Design the swinging retainer that stands across the open front of a twelve-frame rack. Datum: its upright pivot axis at table level; z up, mm.
- Upper pivot: a 3 mm pin, fixed to this part, its top at z 188.5. The plate below it ends at z 182.
- Lower pivot: a 2.8 hole in the plate's underside, from z 3 to 15, widened to 8 up to z 7.5.
- Locking notches in that underside: 3 wide, 2.5 deep, round-bottomed. A spring lifts the part into them; a 2.8 press frees it. The table is at z 0.
- Swinging, it passes a plate corner 21.8 from the axis. Seated frame rims come to 32.7.
- Parked, it lies in a groove 8 wide, centred 29 behind the axis, between 3 and 6 outward of it.
- Load: 19.4 N toward the axis, spread over z 20 to 160.
- Washed often. 500 a year.

One bent wire gives the upright, both arms and the lower pivot. It is half-hard 304, 2.5 mm thick, with a proof stress of 750 MPa. As a pinned span of 184 mm, the upright sees 555 N·mm; over 1.53 mm³ that is 360 MPa.

The arms are 30 mm long. That leaves 1.4 mm to the seated rims and 6.9 mm to the plate's corner as it swings.

The lower arm's centre is at z 4.25, so its top fills the notch. Pressed down 2.8 mm, it is free by 0.3 mm and still 0.2 mm above the table. Its end turns up into a stub reaching z 14, which stays in its hole through the stroke.

The upper end is flattened to 1 mm and pierced 3.1 mm for the pin, which can be welded from above. All bends lie in one plane, with an inside radius of one wire diameter.

The part in FreeCAD (millimetres):

```python
"""Gate wire. A tall C that turns about the z axis: a flattened eye above, a bent stub below."""

import FreeCAD as App
import Part
from FreeCAD import Vector

STEP_LOW = 3
GATE_ARM = 30
GATE_TOP = 188
WIRE = 2.5
WIRE_BEND = 3.75
EYE_END, EYE_L, EYE_T, EYE_W, EYE_TAPER = 3, 6, 0.4 * WIRE, 1.96 * WIRE, 1.2 * WIRE
LOCK_DEPTH = 2.5
GATE_LOW = STEP_LOW + LOCK_DEPTH - WIRE / 2
STUB_TOP = 14
EYE_HOLE = 3.1

neck = EYE_L - EYE_END
start = neck + EYE_TAPER

points = [
    Vector(start, 0, GATE_TOP),
    Vector(GATE_ARM, 0, GATE_TOP),
    Vector(GATE_ARM, 0, GATE_LOW),
    Vector(0, 0, GATE_LOW),
    Vector(0, 0, STUB_TOP),
]
edges = []
last = points[0]
for before, corner, after in zip(points, points[1:], points[2:]):
    bend_start = corner + (before - corner).normalize() * WIRE_BEND
    bend_end = corner + (after - corner).normalize() * WIRE_BEND
    centre = bend_start + bend_end - corner
    middle = centre + (corner - centre).normalize() * WIRE_BEND
    edges.append(Part.LineSegment(last, bend_start).toShape())
    edges.append(Part.Arc(bend_start, middle, bend_end).toShape())
    last = bend_end
edges.append(Part.LineSegment(last, points[-1]).toShape())
path = Part.Wire(edges)

# circle in the YZ plane, with its seam on +y
circle = Part.makeCircle(WIRE / 2)
circle.Placement = App.Placement(points[0], App.Rotation(Vector(1, 1, 1), 120))
round_end = Part.Wire([circle])
wire = path.makePipeShell([round_end], True, False)

y, z = EYE_W / 2, EYE_T / 2
flat = Part.makePolygon([
    Vector(neck, -y, GATE_TOP - z),
    Vector(neck, y, GATE_TOP - z),
    Vector(neck, y, GATE_TOP + z),
    Vector(neck, -y, GATE_TOP + z),
    Vector(neck, -y, GATE_TOP - z),
])
eye = Part.Face(flat).extrude(Vector(-EYE_L, 0, 0))
taper = Part.makeLoft([flat, round_end], True)
hole = Part.makeCylinder(EYE_HOLE / 2, WIRE, Vector(0, 0, GATE_TOP - WIRE / 2))

result = wire.fuse([taper, eye]).cut(hole)
Part.show(result)
```
